One shaft carries a toy's drive out through both faces of its body. Distances are from the middle of the body.
- A nylon sleeve is moulded round it, from 25 mm on one side to 25 mm on the other. The sleeve must neither turn nor creep along it.
- A plastic gear is pushed on each end by hand, with up to 35 N, and comes off again. Their hexagon sockets are 3.1 mm across flats, and three crush ribs in the last 1.6 mm of each grip the shaft's flats. One begins at 25.7 mm and is 4.8 mm deep; the other begins at 25.3 mm and is 5.2 mm deep. The shaft bottoms in both.
- The gears may be swapped from end to end.
- Torque: 0.05 N m.
- It is a toy for children of eight and up, so no leaded steel.

Both sockets end 30.5 mm from the middle, so the shaft is 61 mm long. It is drawn hexagon bar, 3 mm across flats: the flats drive both gears and the sleeve with no further machining. S235 is free of lead and strong enough here.

The hexagon can't stop the sleeve from creeping, so two grooves, 2 mm wide and 2.7 mm in diameter, are turned 17 to 19 mm from the middle. The nylon fills them. Each shoulder has about 2 mm² of face, so a push of 35 N presses on it with some 17 MPa. The grooves are also the weakest section: 16 × 50/(π × 2.7³) = 13 MPa in torsion.

Both ends are alike and chamfered at 45 degrees, so they find the sockets. The bar is sawn, faced, chamfered and grooved, then tumbled and blackened.

The model, in CadQuery:

```python
"""Output shaft."""

import math
import cadquery as cq

PLAY = 0.1
SHAFT_AF, SHAFT_Z, SHAFT_GROOVE, SHAFT_GROOVE_Z = 3, 30.5, 2.7, (17, 19)


def cos(degrees):
    return math.cos(math.radians(degrees))


def turned(profile):
    """A profile of (radius, z) revolved about z."""
    return cq.Workplane("XZ").polyline(profile).close().revolve(360, (0, 0), (0, 1))


def make_output_shaft():
    """Its two ends are alike, so each gear fits on either. The grooves key it in the nylon sleeve."""
    corner, groove, (near, far) = SHAFT_AF / 2 / cos(30) + PLAY, SHAFT_GROOVE / 2, SHAFT_GROOVE_Z
    half = [(groove, SHAFT_Z), (corner, SHAFT_Z - corner + groove), (corner, far), (groove, far), (groove, near), (corner, near)]
    return (
        cq.Workplane("XY")
        .polygon(6, SHAFT_AF / cos(30))
        .extrude(SHAFT_Z, both=True)
        .intersect(turned([(0, SHAFT_Z), *half, *[(r, -z) for r, z in half[::-1]], (0, -SHAFT_Z)]))
    )


result = make_output_shaft()
```
